If its sensors fail, a 1,000 kg pallet can roll at 0.3 m/s past the end of a 1,000 mm wide roller deck, and this piece has to catch it. It is held by M8 threads in the deck's two corner brackets, 475 mm on either side of the middle, 25 and 105 mm above the deck's underside; the rollers' tops are at 115 mm. A bar 850 long, 40 high and 15 thick is welded to its inner face, centred 127 mm up, and carries two rubber cushions, 50 mm across, 30 mm long and 350 mm on either side of the middle, which pass on about 4.1 kN each and give by 11 mm; 120 a year.

The pallet brings ½ x 1,000 x 0.3² = 45 J. The cushions soften that to 4.1 kN each, and the stop carries it out to the brackets: 4.1 kN x 125 mm = 513 N m.

Plate and bar together, 21 x 40 mm, take that with 174 MPa. Beyond the bar's end the plate alone takes 4.1 kN x 50 mm = 205 N m on 930 mm³, or 220 MPa. So I take 6 mm S355, laser-cut and folded, the full 1,000 wide.

The plate rises 155 mm, just above the cushions. There its top 35 mm lean inward at 45 degrees. That lip stiffens the long free edge and turns the sharp rim away from anyone beside the deck. It reaches 23 mm in from the plate's inner face, while the cushions stand 45 in. They can give their 11 mm and the pallet still doesn't touch the lip.

Four 9 mm holes take the bolts from outside.

CAD program (build123d, mm):

```python
"""End stop."""

import math
from build123d import *

DECK_IN = 85
DECK_OUT = 1085
CHANNEL_H = 130
ANGLE_T = 6
ANGLE_R = 10
ANGLE_BOLT_Y = 25
ANGLE_PITCH = 80
STOP_PLATE_H, STOP_LIP, STOP_LEAN = 155, 35, 45
CLEAR = {3: 3.4, 4: 4.5, 5: 5.5, 6: 6.6, 8: 9, 10: 11, 12: 13.5, 16: 17.5}
X, Y, Z = Vector(1, 0, 0), Vector(0, 1, 0), Vector(0, 0, 1)
UP = (Align.CENTER, Align.CENTER, Align.MIN)
BOTH = (-1, 1)


def facing(point, way, across=None):
    """A place whose z points along way."""
    return Plane(point, x_dir=across or (Y if abs(Vector(way).X) > 0.9 else X), z_dir=way).location


def barrels(d, starts, way, length, mode=Mode.ADD):
    with Locations(*[facing(p, way) for p in starts]):
        Cylinder(d / 2, length, align=UP, mode=mode)


def holes(d, mouths, way, depth):
    barrels(d, mouths, way, depth, Mode.SUBTRACT)


def fold(points, t, r):
    """The section of a folded sheet: the points run along one face, the metal lies on their left, r is the inside radius."""
    face = [Vector(p) for p in points]
    ways = [(b - a).normalized() for a, b in zip(face, face[1:])]
    lefts = [Z.cross(way) for way in ways]
    back = [p + (a + b) * (t / (1 + a.dot(b))) for p, a, b in zip(face, lefts[:1] + lefts, lefts + lefts[-1:])]
    with BuildSketch() as section:
        Polygon(*face, *back[::-1], align=None)
        for k in range(1, len(face) - 1):
            outside = ways[k - 1].cross(ways[k]).Z > 0
            for corner, radius in ((face[k], r + t * outside), (back[k], r + t * (not outside))):
                fillet(section.vertices().sort_by_distance(corner)[0], radius)
    return section.sketch


lean, half = math.radians(STOP_LEAN), (DECK_OUT - DECK_IN) / 2
lip = (ANGLE_T - STOP_LIP * math.sin(lean), STOP_PLATE_H + STOP_LIP * math.cos(lean))
with BuildPart() as stop:
    extrude(Plane.XZ * fold([(ANGLE_T, 0), (ANGLE_T, STOP_PLATE_H), lip], ANGLE_T, ANGLE_R), amount=half, both=True)
    holes(CLEAR[8], [(0, s * (half - ANGLE_BOLT_Y), (CHANNEL_H + k * ANGLE_PITCH) / 2) for s in BOTH for k in BOTH], X, ANGLE_T)

result = stop.part
```
